The vacuum yoke of a glass carrier has a hollow crossbeam. From each end an arm slides out and carries a bar with three suction cups. Distances are from the beam's middle.

- The beam ends at 630 mm. Its bore is square, and measures 50.6 to 53.4 mm by batch.
- The arm runs on bought nylon tape, 0.5 to 1.9 mm thick, two strips 12 mm wide on each face, 13.5 mm either side of its middle.
- The cup bar is centred at 690 mm with the arm in, on a seat 62 mm wide. A 25 mm sleeve for its bolt passes through the arm there.
- A 12 mm cross pin in the beam, at 560 mm, must lock the arm in, 100 mm out and 200 mm out.
- Load: 2.9 kN at the cup bar in any direction across the arm, acting 214 mm off its axis.
- At least 230 mm must stay in the beam. 120 a year.

A 50 mm tube would leave only 0.6 mm in the tightest beam, too little for tape on both sides. I saw 50 x 4 mm square tube in S355 and mill its four faces to 49 mm where it slides. Then even a 50.6 mm bore has room for the thinnest tape, and the outer part keeps its full size for welding.

The arm runs from 180 to 720 mm. It sits 450 mm deep when in, and 250 when fully out. The milling ends at 635 mm, just outside the beam.

Fully out, the middle lock hole stands 30 mm outside the beam. The load bends the arm there to about 100 MPa, with some 45 MPa of torsion in the 3.5 mm wall.

The lock holes are 12.5 mm, at 360, 460 and 560 mm. Each is countersunk to 14.5 mm to lead the pin in, and still fits between the tapes. A 25.4 mm hole at 690 mm takes the sleeve.

CAD program (FreeCAD, mm):

```python
"""Extension."""

import FreeCAD as App
import Part
from FreeCAD import Vector

SIDES = (1, -1)
BEAM_HALF = 630
BAR = (50, 4)
BAR_X = 690
EXTENSION = (180, BAR_X + 30)
LOCK_X = 560
LOCK_PITCH = 100
LOCK_HOLE = 12.5
LOCK_STATIONS = [LOCK_X - k * LOCK_PITCH for k in range(3)]
SLIDER, SLIDER_END, LOCK_SINK = 49, BEAM_HALF + 5, 14.5
SLEEVE_HOLE = 25.4


def block(width, height, x0, x1):
    """A rectangular block along X, centred on the axis."""
    return Part.makeBox(x1 - x0, width, height, Vector(x0, -width / 2, -height / 2))


def rounded(width, height, radius, x0, x1):
    """A block with its four long edges rounded."""
    solid = block(width, height, x0, x1)
    edges = [e for e in solid.Edges if e.BoundBox.XLength > (x1 - x0) / 2]
    return solid.makeFillet(radius, edges)


def hollow(width, height, wall, x0, x1):
    """A cold-formed hollow section, EN 10219."""
    outer = rounded(width, height, 2 * wall, x0, x1)
    inner = rounded(width - 2 * wall, height - 2 * wall, wall, x0, x1)
    return outer.cut(inner)


size, wall = BAR
part = hollow(size, size, wall, *EXTENSION)

surround = block(2 * size, 2 * size, EXTENSION[0], SLIDER_END)
surround = surround.cut(block(SLIDER, SLIDER, EXTENSION[0], SLIDER_END))
part = part.cut(surround)

for x in LOCK_STATIONS:
    for s in SIDES:
        point, inward = Vector(x, s * SLIDER / 2, 0), Vector(0, -s, 0)
        hole = Part.makeCylinder(LOCK_HOLE / 2, 2 * wall, point, inward)
        # 90 degree countersink: as deep as the radius shrinks
        sink = Part.makeCone(LOCK_SINK / 2, LOCK_HOLE / 2, (LOCK_SINK - LOCK_HOLE) / 2, point, inward)
        part = part.cut(hole).cut(sink)

part = part.cut(Part.makeCylinder(SLEEVE_HOLE / 2, 2 * size, Vector(BAR_X, 0, -size)))

result = part.removeSplitter()
Part.show(result)
```
